- Tread of a driven wheel on an indoor robot, two per robot, 1,200 a year.
- It sits for good on an aluminium hub, 134 mm in diameter and 40 mm wide. At mid-width the hub has a knurled rib, 138 mm in diameter and 10 mm wide.
- The axle runs 75 mm above a smooth concrete floor.
- Load on one wheel: up to 350 N, with up to 16 N m of drive or braking torque, at 2.6 m/s.
- It must grip, leave no marks to speak of, and never creep round or off the hub.

Grip and a lasting hold on the hub point to an elastomer moulded in place. TPU is injected round the degreased and primed hub, so there is no separate tyre to stretch on or glue.

The tread's crown stands 8 mm above the hub's 134 mm diameter, which gives the 150 mm rolling diameter. It fills round the hub's rib, so a 2 mm deep groove locks it sideways; 6 mm of tread remains over the rib. Knurl and primer take the torque: 16 N m at a 67 mm radius is 239 N, spread over about 168 cm², or 0.014 MPa.

The running face is crowned by 1 mm, from radius 74 mm at the sides to 75 mm in the middle. The mould parts at that largest diameter, and both halves draw off without an undercut. The outer corners are rounded by 3 mm. The width equals the hub's 40 mm.

The model, in build123d:

```python
"""Tyre."""

from build123d import *

WHEEL_D = 150
WHEEL_W = 40
TREAD = 8
TREAD_CROWN = 1
HUB_D = WHEEL_D - 2 * TREAD
HUB_RIB = (HUB_D + 4, 10)

edge = WHEEL_D / 2 - TREAD_CROWN
with BuildPart() as tyre:
    with BuildSketch(Plane.XZ) as section:
        with BuildLine():
            Polyline((edge, 0), (HUB_D / 2, 0), (HUB_D / 2, WHEEL_W), (edge, WHEEL_W))
            ThreePointArc((edge, WHEEL_W), (WHEEL_D / 2, WHEEL_W / 2), (edge, 0))
        make_face()
        fillet(section.vertices().group_by(Axis.X)[-1], 3)
        with Locations((0, WHEEL_W / 2)):
            Rectangle(*HUB_RIB, mode=Mode.SUBTRACT)
    revolve(axis=Axis.Z)

result = tyre.part
```
